Twenty-five vials stand in each removable quarter of a round tray, kept at 5 to 60 °C by water. This is the quarter's upper half; 12,000 a year.

Datum: tray axis; heights from the deck below; angles from the quarter's middle; mm.
- Vials: body 11.6, height 32; radii 76 to 134 in steps of 14.5; rows at 0, ±18 and ±36°; bases at height 7.5.
- A floor welds on at height 4. Water between them: 0.5 bar.
- Two hose barbs, fused in, spigots 6.6 across (moulded 0.3 thicker, to melt) and 3.5 deep, at ±27°, height 11.4. Air must escape through them.
- Deck hooks at ±37°: undersides rising from 8.25 at radius 58 to 8.6 at 60.3.
- Deck rim at 0°: catch edge at radius 147.4, underside at 0.2, over a slot 15.2 wide from radius 143.8 to 149.4.
- Room: ±45°, radius 152, height 28, to which the gripper's fingers come down.
- Released by a thumb; washed with detergent and ethanol.

Hot water, ethanol and a welded joint point to polypropylene, injection moulded.

Each well is 12.2 mm at its foot and 12.5 mm higher up, so the vial has 0.6 mm of play or more. A cone opens to 16.8 mm and guides in a vial that is up to 2.6 mm off centre. Well walls are about 1.4 mm, thin because the plastic conducts poorly. Under each well a rib of 11 × 1.8 mm reaches the weld and ties the floor against the pressure.

Inside each barb a duct rises to a 4 mm port near the ceiling, which leaves about 2 mm of air between the rows. The wells of a row join, so air beyond the two outer rows can leave only between their innermost wells and the side walls. Plain side walls would meet these wells and shut in air from the ceiling down to the wells' undersides, 18 mm, or about 12 mm once the water is at 0.5 bar. So each side wall is hollowed there, and the well's wall thinned to 1 mm, which opens a passage 1 mm wide, up to 2.6 mm below the ceiling. The hollow runs down to the weld, since the mould's core couldn't be drawn out of one that began higher. That leaves the weld 1 mm wide at this spot instead of 2. The water pulls on it with only about 0.05 MPa × 4.2 mm / 1 mm = 0.2 MPa, but it also bends the side wall, which is held at the weld and at the ceiling, 20.4 mm apart. That puts about 0.05 MPa × (20.4 mm)² / (2 × (2 mm)²) = 2.6 MPa on the 2 mm weld, and polypropylene at 60 °C bears a few MPa. With its full share of the bending the narrow spot would see 10 MPa, which is too much. It is only 8 mm long, and leaves part of its share to the stiffer weld on both sides, but how much isn't worked out. So the first welded racks must be proved under pressure at 60 °C before any are released. Above the bead the side wall bulges outward by 0.7 mm, and so stays 1.5 mm thick. The barb sockets and ports are drilled, since moulding them would take slanted slides.

A 2 mm bead round the foot slips under the hooks with about 0.3 mm of play. Opposite, a tab 14 mm wide and 1.1 mm thick hangs from the wall. Its toe catches 1.2 mm under the rim, and a ledge takes the thumb.

The part in build123d (millimetres):

```python
"""Rack top, drawn as drilled and welded. The tray's axis is z, the deck lies at z = 56, and the quarter's middle points to +x."""

import math
from build123d import *

DISC_R = 154.5
RIM_R = 147
RACK_IN = 60.5
RACK_OUT = 143.5
RACK_GAP = 2.5
RACK_TOP = 83
RACK_WALL = 2
RACK_GATE = 100
BEAD, BEAD_Z = 2, (60.5, 64)
WELD_Z, MELT, FLASH = 60, 0.5, 0.6  # hot-plate weld: each half is moulded MELT proud of this plane, and melts down to it
ROWS, ROW_ANGLE, WELL_R, WELL_PITCH, WELLS = 5, 18, 76, 14.5, 5
WELL_D, WELL_FLOOR, MOUTH_D, MOUTH_Z, FIELD_Z = 12.2, 63.5, 17, 78.2, 82.4  # hole for a 12 x 32 vial
WELL_BASE, WELL_RIB = WELL_FLOOR - 1.5, (11, 1.8)  # a rib under each well is welded to the floor, and holds it against the water
BARB_ANGLE = 27
BARB_Z = 67.4
BARB_D = 6.6
BARB_SOCKET = 3.5
RISER, RISER_WALL, PORT_D, PORT_Z, PORT_SLOPE = (136, 3.9), 1.4, 4, 76.5, 25  # a duct from each barb up to a port under the ceiling, by which the air leaves
TAB_W = 14
TAB_T = 1.1
TAB_TOP = 67.5
THUMB = (151.6, 62.4)
CATCH_R = 147.4
CATCH_Z = 56.2
CATCH = 1.2
TAB_FOOT = 53


def lean(height, draft):
    return abs(height) * math.tan(math.radians(draft))


def outline(points, inset=0, radius=0):
    with BuildSketch() as sketch:
        add(Face(Wire.make_polygon(points)))
        if radius:
            fillet(sketch.vertices(), radius)
        if inset:
            offset(amount=-inset, kind=Kind.INTERSECTION)
    return sketch.face()


def tapered(face, z0, z1, draft):
    """A flat shape extruded from z0 to z1, narrowing by the draft."""
    solid = Solid.extrude(Pos(0, 0, z0) * face, (0, 0, z1 - z0))
    return solid.draft(solid.faces().filter_by(Plane.XY, reverse=True), Plane((0, 0, z0), z_dir=(0, 0, z1 - z0)), draft) if draft else solid


def prism(points, z0, z1, draft=1):
    return tapered(outline(points), z0, z1, draft)


def pad(x0, x1, y0, y1, z0, z1, draft=1):
    return prism([(x0, y0), (x1, y0), (x1, y1), (x0, y1)], z0, z1, draft)


def spun(points):
    """An outline in r, z turned about z."""
    return Solid.revolve(Face(Wire.make_polygon([(r, 0, z) for r, z in points])), 360, Axis.Z)


def boss(d, z0, z1, draft=1):
    return spun([(0, z0), (d / 2, z0), (d / 2 - lean(z1 - z0, draft), z1), (0, z1)])


def rod(d, z0, z1):
    return boss(d, z0, z1, 0)


def quadrant(inset, z0, z1):
    """A rack's outline from z0 to z1, narrowing by 1 degree."""
    tip, inner, outer, draft = (RACK_GAP + inset) * math.sqrt(2), RACK_IN + inset, RACK_OUT - inset, lean(z1 - z0, 1)
    ring = Rot(0, 0, 180) * spun([(inner, z0), (outer, z0), (outer - draft, z1), (inner + draft, z1)])
    return ring & prism([(tip, 0), (tip + 160, -160), (tip + 160, 160)], z0, z1)


def barb_places():
    return [Rot(0, 0, a) for a in (-BARB_ANGLE, BARB_ANGLE)]


def well_rows():
    return [Rot(0, 0, ROW_ANGLE * (k - ROWS // 2)) for k in range(ROWS)]


def well_places():
    return [row * Pos(WELL_R + k * WELL_PITCH, 0) for row in well_rows() for k in range(WELLS)]


def side_wells():
    """The innermost wells of the two outer rows, each beside a side wall"""
    return [well_places()[k] for k in (0, -WELLS)]


def well_rib(grow, z0, z1):
    x, y = [size / 2 + grow for size in WELL_RIB]
    return pad(-x, x, -y, y, z0, z1)


def riser(grow, z0, z1):
    """The duct inside a barb, or with its wall"""
    return pad(RISER[0] - grow, RACK_OUT - (1.2 if grow else BARB_SOCKET), -RISER[1] - grow, RISER[1] + grow, z0, z1, -0.6 if grow else 0.6)


def riser_port():
    """Where the port is drilled, and which way"""
    return Pos(RISER[0] - RISER_WALL, 0, PORT_Z) * Rot(0, 90 - PORT_SLOPE, 0)


def rack_chamber():
    """The room for water round the wells"""
    under, r = FIELD_Z - RACK_WALL, WELL_D / 2
    with BuildPart() as chamber:
        add(quadrant(RACK_WALL, WELD_Z, under))
        with Locations(well_places()):
            add([spun([(0, WELL_BASE), (r + 1.4, WELL_BASE), (r + 1.6, MOUTH_Z - 0.8), (r + 3.2, under), (0, under)]), well_rib(0, WELL_BASE, WELD_Z)], mode=Mode.SUBTRACT)
        with Locations(well_rows()):
            add(pad(WELL_R + (WELLS - 1) * WELL_PITCH, RACK_OUT, -4, 4, under, WELL_BASE), mode=Mode.SUBTRACT)
        for side, place in zip((-1, 1), side_wells()):  # a passage for air between well and side wall, open down to the weld so that the core draws
            with Locations(place):
                add(spun([(r + 1, WELD_Z), (r + 2.3, WELD_Z), (r + 2.15, MOUTH_Z - 0.4), (r + 1.15, MOUTH_Z - 0.4)]) & pad(-10, 10, *sorted((side * 5, side * 10)), WELD_Z - 1, MOUTH_Z))
        with Locations(barb_places()):
            add(riser(RISER_WALL, WELD_Z, under), mode=Mode.SUBTRACT)
            add(riser(0, WELD_Z, under))
    return chamber.part


def bead_notches():
    """The bead stops at the tab and at the barbs."""
    return [place * pad(RACK_OUT - 1, DISC_R, -half, half, *BEAD_Z, -2) for place, half in ((Pos(), TAB_W / 2 + 1), *[(place, BARB_D / 2 + 0.5) for place in barb_places()])]


def flash_trap():
    """A groove under the bead, but for the gate"""
    return quadrant(-1, BEAD_Z[0], BEAD_Z[1] - 1.5) - [quadrant(0, WELD_Z, RACK_TOP), Rot(0, 0, -45) * pad(RACK_GATE - 4, RACK_GATE + 4, 0, 2 * RACK_GAP, BEAD_Z[0], BEAD_Z[1], -3)]


def tab_sides():
    """The tab is widest at the bead's lower edge."""
    box = (RACK_IN, 2 * DISC_R, -TAB_W / 2, TAB_W / 2, BEAD_Z[0])
    return pad(*box, TAB_TOP, 3.5) + pad(*box, TAB_FOOT)


def rack_tab():
    """A spring that hangs from the wall. A thumb on its ledge swings the toe inward, out of the catch."""
    back, ledge, toe = RIM_R - TAB_T, BEAD_Z[0], CATCH_Z - 0.15
    with BuildPart() as tab:
        with BuildSketch(Plane.XZ):
            Polygon((RACK_OUT - 1, TAB_TOP), (RACK_OUT - 1, TAB_TOP - 2.8), (RACK_OUT + 0.5, TAB_TOP - 1.35), (back - 0.1, TAB_TOP - 1.2), (back + 0.1, TAB_FOOT), (RIM_R, TAB_FOOT), (CATCH_R + CATCH, toe - 0.3), (CATCH_R + CATCH, toe),
                    (CATCH_R - 0.1, toe), (CATCH_R - 0.1, ledge - 0.8), (THUMB[0], ledge - 0.1), (THUMB[0] - 0.1, THUMB[1]), (RIM_R, ledge + 0.8), (RIM_R - 0.1, TAB_TOP), align=None)
            for corner, radius in (((RIM_R, TAB_TOP), 2), ((back, TAB_TOP - 1.2), 0.8), ((RIM_R, ledge + 0.8), 0.6)):
                fillet(vertices().sort_by_distance((*corner, 0))[0], radius)
        extrude(amount=TAB_W, both=True)
        add(tab_sides(), mode=Mode.INTERSECT)
    return tab.part


ON_BARB = Pos(RACK_OUT - 0.05, 0, BARB_Z) * Rot(0, 90, 0)


def weld_stock(half, way, welded):
    """What stands on the lands of the upper (1) or lower (-1) half of a rack: stock to melt, or the flash that it becomes"""
    stock = []
    for land in half.faces().filter_by(Plane.XY).filter_by_position(Axis.Z, WELD_Z - 0.01, WELD_Z + 0.01):
        spread = offset(land, FLASH, mode=Mode.PRIVATE).face()
        stock.append(Solid.extrude(spread, (0, 0, way * MELT * land.area / (spread.area - land.area))) if welded else Solid.extrude(land, (0, 0, -way * MELT)))
    return stock


drilled = True
welded = True

r = WELL_D / 2
with BuildPart() as rack:
    add(quadrant(-BEAD, *BEAD_Z))
    fillet(rack.edges().group_by(Axis.Z)[-1].sort_by(Axis.X)[1:], 1.2)  # the inner edge stays square for the hooks
    add(bead_notches(), mode=Mode.SUBTRACT)
    add([quadrant(0, WELD_Z, RACK_TOP), rack_tab()])
    with Locations(side_wells()):  # bulges the side wall where the air's passage hollows it
        add(boss(2 * (r + 3.9), BEAD_Z[1] - 1, RACK_TOP))
    add([rack_chamber(), flash_trap(), quadrant(2.2, RACK_TOP, FIELD_Z)], mode=Mode.SUBTRACT)
    with Locations(well_places()):
        add(spun([(0, WELL_FLOOR), (r, WELL_FLOOR), (r + 0.15, MOUTH_Z), (MOUTH_D / 2 - 0.1, FIELD_Z - 0.2), (MOUTH_D / 2, RACK_TOP + 1), (0, RACK_TOP + 1)]), mode=Mode.SUBTRACT)
    add(weld_stock(rack.part, 1, welded))
    if drilled:
        with Locations(barb_places()):
            add([ON_BARB * rod(BARB_D, -BARB_SOCKET - 0.5, 0.1), riser_port() * rod(PORT_D, -2, 2.6)], mode=Mode.SUBTRACT)

result = rack.part
```
